An operator's touch panel sits in a small flap that hangs in the window of a cabinet door and swings up through 180°. Measured from the panel's centre, the window reaches 104 mm up, 187 down, 129 to one side and 139 to the other. The panel needs an opening of 192 x 138 mm, has a bezel of 204 x 145, and weighs 0.6 kg. Two hinges are centred 100 mm to each side, with their pins 103 mm up; each takes two M4 screws, 14 mm either side of its centre and 14 mm below the pin. A 16 mm magnet, 86 mm below the centre, holds the flap shut, and a bent 8 mm steel handle is to be fixed under the lower edge. Sixty a year, for a dry, dusty hall.

The magnet settles the material: the flap has to be steel, and DC01 bends and welds well. A laser-cut blank of 1.2 mm is bent into a tray, which at this volume needs no special tool.

Outside, it measures 254 x 204 mm. That leaves 2 mm to the window at the top and at its nearer side. Four flanges, 15 mm deep, stiffen the thin sheet around the large opening and give the handle an edge to be welded to. The corners stay open, so nothing needs grinding there.

The 192 x 138 mm opening is central and leaves 33 mm of sheet above and below. The upper strip takes four 5.4 mm holes for M4 clinch nuts, since 1.2 mm is too thin for a thread. The lower strip gives the magnet a plain face.

The part in FreeCAD (millimetres):

```python
"""Screen flap. Its outer face is x = 0, with +x toward the operator and z up; the panel's centre is at y = -156, z = 837."""

import math

import FreeCAD as App
import Part
from FreeCAD import Vector

CLINCH = {3: (4.2, 6.3, 1.5), 4: (5.4, 7.9, 2), 5: (6.4, 8.7, 2), 6: (8.7, 11, 4)}  # shank, body, height


def both(size, middle=0):
    return (middle - size, middle + size)


SKIN = 1.2
DOOR_DEPTH = 15
HINGE_SCREW = (14, 14)
WINDOW_Z = (650, 941)
FLAP_Y, FLAP_Z = (-283, -29), (735, 939)
FLAP_MID = (sum(FLAP_Y) / 2, sum(FLAP_Z) / 2)
FLAP_HINGE_Y = both(100, FLAP_MID[0])
SCREEN_HOLE = (192, 138)
INWARD = Vector(-1, 0, 0)


def block(x, y, z):
    return Part.makeBox(x[1] - x[0], y[1] - y[0], z[1] - z[0], Vector(x[0], y[0], z[0]))


def holes(d, start, end, spots):
    """Cylinders along x, at (y, z) spots."""
    return [Part.makeCylinder(d / 2, end - start, Vector(start, y, z), Vector(1, 0, 0)) for y, z in spots]


def bent(origin, outward, depth, t):
    """The section of a flange bent inward from the floor's edge at origin; the inside radius is t."""
    def at(across, up):
        return origin + outward * across + INWARD * up

    def bend(r):
        """The quarter circle from the floor to the flange."""
        middle = r * math.sqrt(0.5)
        return Part.Arc(at(0, 2 * t - r), at(middle, 2 * t - middle), at(r, 2 * t)).toShape()

    def line(a, b):
        return Part.LineSegment(at(*a), at(*b)).toShape()

    return Part.Face(Part.Wire([
        line((-t, 0), (0, 0)),
        bend(2 * t),
        line((2 * t, 2 * t), (2 * t, depth)),
        line((2 * t, depth), (t, depth)),
        line((t, depth), (t, 2 * t)),
        bend(t),
        line((0, t), (-t, t)),
        line((-t, t), (-t, 0)),
    ]))


def tray(ys, zs, depth, t):
    """A sheet on x = 0 with a flange on each side of its outline; the corners stay open."""
    y0, y1 = ys[0] + 2 * t, ys[1] - 2 * t
    z0, z1 = zs[0] + 2 * t, zs[1] - 2 * t
    floor = block((-t, 0), (y0, y1), (z0, z1))
    # anticlockwise, seen from inside
    corners = [Vector(0, y1, z0), Vector(0, y0, z0), Vector(0, y0, z1), Vector(0, y1, z1)]
    flanges = []
    for a, b in zip(corners, corners[1:] + corners[:1]):
        outward = (b - a).cross(INWARD).normalize()
        flanges.append(bent(a, outward, depth, t).extrude(b - a))
    return floor.multiFuse(flanges).removeSplitter()


def hinge_screws(along, line, side):
    """Screws of one leaf: (along the pin, across it)."""
    return [(along + step, line + side * HINGE_SCREW[1]) for step in both(HINGE_SCREW[0])]


FLAP_PIN = (FLAP_Z[1] + WINDOW_Z[1]) / 2
FLAP_SCREWS = [spot for at in FLAP_HINGE_Y for spot in hinge_screws(at, FLAP_PIN, -1)]

flap = tray(FLAP_Y, FLAP_Z, DOOR_DEPTH, SKIN)
flap = flap.cut(block((-SKIN, 0), both(SCREEN_HOLE[0] / 2, FLAP_MID[0]), both(SCREEN_HOLE[1] / 2, FLAP_MID[1])))
flap = flap.cut(holes(CLINCH[4][0], -SKIN, 0, FLAP_SCREWS))

result = flap
Part.show(result)
```
